500 a year: the cross member that closes the rear of a sprung wheel frame, between two side plates. Measure forward from the plates' rear ends, up from their lower edges, and sideways from the middle.

- Side plates: inner faces at ±107, rear ends 80 high. Each can have a blind pocket 5 deep, centred 48 forward and 26 up.
- A flat bar, 30 wide and 12 high, runs across from plate to plate, centred 55 forward. It is to be welded along your part.
- Two hinge lugs between ±95 and ±106 rise from a hinge 10 forward and 10 up. They sweep to 33 forward at the pockets' height, and their 22 mm eyes reach past the rear ends.
- A fixed upright plate comes within 6 of the rear ends, 101 up.
- Motors and their cable outlets start 76 forward.

With 2,400 N on one wheel alone, the frame must not rack.

To resist racking, the member needs a deep wall across the full width and a floor that backs the bar. One 4 mm S235 sheet, laser-cut and folded once, gives both.

The floor's arms run from 35 to 75 forward, behind the motors and clear of the lugs. They leave 5 mm on each side of the 30 mm bar for its fillet welds. Between arms and wall the floor is only 120 mm wide, so the lugs can rise on either side. Radii of 25 mm ease the step. Tabs 16 mm wide locate the part in the pockets, and their shoulders set the frame's width.

Beyond the bend, the wall widens to 214 mm. Its lower edge there lies 34 up, above the lugs' eyes. It stays full width to 75 up, then tapers to 130 mm at 101 up. At 4 mm thick it fits the 6 mm behind the fixed plate.

The model, in FreeCAD:

```python
"""Rear plate.

The floor's underside lies on z = 0, which is 24 above the side plates' lower edges. The outside of the wall lies on y = 0, at their rear ends, and y runs forward.
Sizes named _LOW, _Y or _Z count from the wheels' axle, 55 up and 115 forward.
"""

import math

import FreeCAD as App
import Part
from FreeCAD import Vector

SIDE_X, SIDE_T = 119, 12
SIDE_IN = SIDE_X - SIDE_T
SIDE_L = 230
SIDE_FOOT_R = 10
SHEET_T = 4
ARM_TAB_W = 16
ARM_TAB_L = 4
BRACKET_LOW = -31
BRACKET_R = 4
BRACKET_ARM_Y = -54
BRACKET_ARM_W = 26
REAR_TOP_W, REAR_TOP_Z, REAR_KNEE_Z = 130, 46, 20
REAR_LOW, REAR_FLOOR_W, REAR_ARM_W, REAR_ARM_R = -21, 120, 40, 25
ARM_TAB_Y = BRACKET_ARM_W / 2 - BRACKET_ARM_Y
BEND, FLOOR_L = BRACKET_R + SHEET_T, SIDE_L / 2 + BRACKET_ARM_Y


def make_floor(width, arm, root):
    """The floor of a cross member, with its two arms and their tabs."""
    length = FLOOR_L - BRACKET_ARM_W + arm
    half = [(width / 2, BEND), (width / 2, length - arm), (SIDE_IN, length - arm), (SIDE_IN, length)]
    points = [Vector(x, y, 0) for x, y in half + [(-x, y) for x, y in reversed(half)]]
    floor = Part.Face(Part.makePolygon(points + points[:1])).extrude(Vector(0, 0, SHEET_T))
    roots = [e for e in floor.Edges
             if abs(abs(e.CenterOfMass.x) - width / 2) < 0.01 and abs(e.CenterOfMass.y - (length - arm)) < 0.01]
    floor = floor.makeFillet(root, roots)
    tab_l = 2 * (SIDE_IN + ARM_TAB_L)
    tabs = Part.makeBox(tab_l, ARM_TAB_W, SHEET_T, Vector(-tab_l / 2, SIDE_L / 2 - ARM_TAB_Y - ARM_TAB_W / 2, 0))
    return floor.fuse(tabs)


def make_rear_wall():
    half = [(REAR_FLOOR_W / 2, BRACKET_LOW + BEND), (REAR_FLOOR_W / 2, REAR_LOW), (SIDE_IN, REAR_LOW), (SIDE_IN, REAR_KNEE_Z), (REAR_TOP_W / 2, REAR_TOP_Z)]
    points = [Vector(x, 0, z - BRACKET_LOW) for x, z in half + [(-x, z) for x, z in reversed(half)]]
    wall = Part.Face(Part.makePolygon(points + points[:1])).extrude(Vector(0, SHEET_T, 0))
    corners = [e for e in wall.Edges
               if abs(abs(e.CenterOfMass.x) - REAR_TOP_W / 2) < 0.01
               and abs(e.CenterOfMass.z - (REAR_TOP_Z - BRACKET_LOW)) < 0.01]
    return wall.makeFillet(SIDE_FOOT_R, corners)


def make_bend():
    x = -REAR_FLOOR_W / 2
    outer = BEND - BEND * math.sqrt(0.5)
    inner = BEND - BRACKET_R * math.sqrt(0.5)
    profile = Part.Wire([
        Part.Arc(Vector(x, 0, BEND), Vector(x, outer, outer), Vector(x, BEND, 0)).toShape(),
        Part.LineSegment(Vector(x, BEND, 0), Vector(x, BEND, SHEET_T)).toShape(),
        Part.Arc(Vector(x, BEND, SHEET_T), Vector(x, inner, inner), Vector(x, SHEET_T, BEND)).toShape(),
        Part.LineSegment(Vector(x, SHEET_T, BEND), Vector(x, 0, BEND)).toShape(),
    ])
    return Part.Face(profile).extrude(Vector(REAR_FLOOR_W, 0, 0))


plate = make_floor(REAR_FLOOR_W, REAR_ARM_W, REAR_ARM_R)
plate = plate.multiFuse([make_bend(), make_rear_wall()])

result = plate.removeSplitter()
Part.show(result)
```
